A turn of the work in a hand indexing fixture must stop at 2, 3, 4, 6, 8, 12 or 24 places, each within 0.1 degree, and this disc sets them. It sits on a 44.01 mm spindle seat with a 6 x 4 mm key, from 55 to 68 mm behind the body's front face, runs on a 63 mm ground land inside a 103 mm recess, and is pressed at 71 mm by a 60 mm collar; a sprung pin tapered 9 degrees a side enters it 4 mm on a 38 mm radius, and places not wanted are filled flush by M8 x 1 screws, 18 mm long with a 5.8 x 6 mm tip, held in by a ring on six M3 screws at 45.7 mm radius. Cutting loads one place with 40 N m / 0.038 m = 1.05 kN; 1,000 a year.

All seven divisions go into 24, so one circle of 24 holes serves them all. A tenth of a degree is only 0.066 mm at 38 mm radius. The tapers are therefore milled in one set-up, and the plate is nitrided, which is cool enough to leave the holes where they were cut. It is turned from 31CrMoV9, and the 44 mm bore is ground for a light drive fit, so the key has no shake.

Each hole narrows from 7.4 to 6 mm at the pin's own 9 degrees, which takes out the play. The pin's load spreads to about 1,050 N / (3.5 × 6.85 mm) = 44 MPa.

Behind the taper the hole steps out 6 mm from the front. The screw's shoulder stops there with its tip flush. The plate is 19 mm thick, so a closed screw lies 1 mm inside the back. Between the M8 threads 1.9 mm of steel remains. A 61 mm recess, 3 mm deep, takes the collar.

The part in build123d (millimetres):

```python
"""Index plate."""

from math import radians, tan
from build123d import *

BEARING_L = 55
END_PLAY = 0.01
PLATE_BORE_D = 44
PLATE_KEY_W = 6
PLATE_KEY_H = 4
PLATE_KEY_SUNK = 2.5
PLATE_D, PLATE_FRONT, PLATE_REAR, HUB_RECESS_D, HUB_RECESS = 100, BEARING_L + END_PLAY / 2, 74, 61, 71
DIVISIONS, HOLE_R, HOLE_D, HOLE_L, MASK_D, MASK_PITCH, MASK_TAP_DEEP = 24, 38, 6, 6, 8, 1, 10.5
HOLE_MOUTH_D, PIN_ANGLE = 7.4, 9  # pin and holes have the same taper
HOLE_TAPER_L = (HOLE_MOUTH_D - HOLE_D) / 2 / tan(radians(PIN_ANGLE))
MARK_D, MARK_DEEP, MARK_AT, MARK_ANGLE = 2, 0.8, 62.5, 150  # zero mark on the rim
RING_SCREW_R = 45.7
RING_SCREWS, RING_SCREW_START, RING_TAP_DEEP, RING_DRILL_DEEP = 6, 7.5, 7, 9
BASE = (Align.CENTER, Align.CENTER, Align.MIN)


def outline(*corners):
    """A face through the corners (x, y), or (x, y, radius) where one is rounded."""
    with BuildSketch() as sketch:
        Polygon(*[c[:2] for c in corners], align=None)
        for x, y, radius in (c for c in corners if len(c) == 3):
            fillet(sketch.vertices().sort_by_distance((x, y, 0))[0], radius)
    return sketch.face()


def section(*corners):
    """The half section of a turned piece, from (diameter, station) corners."""
    return Plane.XZ * outline(*[(c[0] / 2, *c[1:]) for c in corners])


def ring_section(outer, inner, front, rear, bevel, lead_in=0):
    mouth = [(inner, front + lead_in)] * (lead_in > 0) + [(inner + 2 * lead_in, front)]
    return section(*mouth, (outer - 2 * bevel, front), (outer, front + bevel), (outer, rear - bevel), (outer - 2 * bevel, rear), (inner, rear))


def blind_hole(d, depth, tap=0, tap_depth=0):
    """The solid to cut away for a hole that goes down from z = 0 and ends in the drill's point."""
    mouth = [(tap, 0), (tap, -tap_depth), (d, -tap_depth)] if tap else [(d, 0)]
    return Solid.revolve(section((0, 0), *mouth, (d, -depth), (0, -depth - d / 2 / tan(radians(70)))), 360, Axis.Z)


def radial(station, angle, radius=0):
    """A place at that radius from the spindle's axis, with its z pointing outward."""
    return Pos(0, 0, station) * Rot(0, 0, angle) * Pos(radius, 0, 0) * Rot(0, 90, 0)


with BuildPart() as plate:
    revolve(ring_section(PLATE_D, PLATE_BORE_D, PLATE_FRONT, PLATE_REAR, 0.5, 0.5), Axis.Z)
    with Locations((0, 0, PLATE_REAR)):
        Hole(HUB_RECESS_D / 2, PLATE_REAR - HUB_RECESS)
        with PolarLocations(HOLE_R, DIVISIONS):
            Hole(HOLE_D / 2)
            Hole((MASK_D - MASK_PITCH) / 2, PLATE_REAR - PLATE_FRONT - HOLE_L)
            Hole(MASK_D / 2, MASK_TAP_DEEP)
        with PolarLocations(RING_SCREW_R, RING_SCREWS, RING_SCREW_START):
            add(blind_hole(2.5, RING_DRILL_DEEP, 3, RING_TAP_DEEP), mode=Mode.SUBTRACT)
    with Locations((0, 0, PLATE_FRONT)):
        with PolarLocations(HOLE_R, DIVISIONS):
            Cone(HOLE_MOUTH_D / 2, HOLE_D / 2, HOLE_TAPER_L, align=BASE, mode=Mode.SUBTRACT)
    with Locations(radial(MARK_AT, MARK_ANGLE, PLATE_D / 2)):
        add(blind_hole(MARK_D, MARK_DEEP), mode=Mode.SUBTRACT)
    Box(PLATE_BORE_D / 2 + PLATE_KEY_H - PLATE_KEY_SUNK + 0.2, PLATE_KEY_W, PLATE_REAR, align=(Align.MIN, Align.CENTER, Align.MIN), mode=Mode.SUBTRACT)

result = plate.part
```
